Subject: poppet for the check valves of our chemical pump, four a pump, 2,400 a year.

The poppet slides in a PTFE chamber, 29.4 mm in bore and 54 mm long, lying level. At one end is the seat, a 20 mm hole with a 1 mm chamfer at 45°. In half of the valves the first 11 mm from the seat are only 28 mm wide. At the far end liquid leaves by a 19 mm hole in the middle of a 25.6 mm recess, 2 mm deep.

A plastic spring stands in that recess: 25 mm outside, wire 3, free length 44, 0.05 N/mm. The valve should open at about 1.6 kPa, lift 6 mm and stop against the far end. Up to 40 L/min then passes through it.

Shut, it holds 0.5 MPa. It opens and shuts with every pump cycle, day and night, in hydrofluoric, hydrochloric and sulphuric acid, ammonia, peroxide or pure water at 10 to 60 °C. Metal may not touch the liquid.

Liquid has to pass round the nose, then through the poppet and the spring. So the poppet is a hollow cup with a closed nose, turned from PTFE rod, which bears all these liquids and grows with its chamber.

The nose is a 45° cone that lies on the whole chamfer. Shut, it carries 0.5 × π/4 × 22² = 190 N on 66 mm² of projected seat, or 2.9 MPa.

Behind it a 23 mm neck leaves room for the flow, also where the chamber narrows to 28 mm. Four 10 mm cross holes lead inside; together they have 314 mm², as much as the seat's hole. A 17 mm bore carries the liquid on.

The skirt is 29 mm across and 31 mm long, which guides the poppet with 0.2 mm all round. It ends 48 mm from the seat, and 54 - 48 gives the 6 mm lift.

Opening at 1.6 kPa takes 0.0016 × 314 = 0.5 N, so the spring must be pressed 10 mm, to 34. Its shoulder therefore lies 22 mm from the seat, in a 25.6 mm pocket that guides the coils.

The part in build123d (millimetres):

```python
"""Poppet."""

from build123d import *

EDGE = 0.5
CHAMBER_L = 54
LIFT = 6
SEAT_D = 20
SEAT_CHAMFER = 1
POPPET_D, POPPET_NECK_D, POPPET_NECK_L, POPPET_NOSE = 29, 23, 17, 3
POPPET_BORE, POPPET_FLOOR, WINDOW_D, WINDOW_Z, POCKET_D, POCKET_Z = 17, 3, 10, 10, 25.6, 22
POPPET_L, POPPET_CONE = CHAMBER_L - LIFT, POPPET_NOSE + (POPPET_NECK_D - SEAT_D) / 2 - SEAT_CHAMFER
CUT = Mode.SUBTRACT


def disc(d, z0, z1, mode=Mode.ADD):
    with Locations((0, 0, (z0 + z1) / 2)):
        Cylinder(d / 2, abs(z1 - z0), mode=mode)


def rim(part, d, z):
    """The round edge of that diameter at that height."""
    return [e for e in part.edges().filter_by(GeomType.CIRCLE)
            if abs(2 * e.radius - d) < 0.01 and abs(e.arc_center.Z - z) < 0.01]


with BuildPart() as poppet:
    disc(POPPET_NECK_D, -POPPET_NOSE, POPPET_NECK_L)
    chamfer(rim(poppet, POPPET_NECK_D, -POPPET_NOSE), POPPET_CONE)
    disc(POPPET_D, POPPET_NECK_L, POPPET_L)
    chamfer(rim(poppet, POPPET_D, POPPET_NECK_L), EDGE)
    disc(POPPET_BORE, POPPET_FLOOR, POPPET_L, CUT)
    disc(POCKET_D, POCKET_Z, POPPET_L, CUT)
    with Locations((0, 0, WINDOW_Z)):
        for turn in ((90, 0, 0), (0, 90, 0)):
            Cylinder(WINDOW_D / 2, POPPET_D, rotation=turn, mode=CUT)

result = poppet.part
```
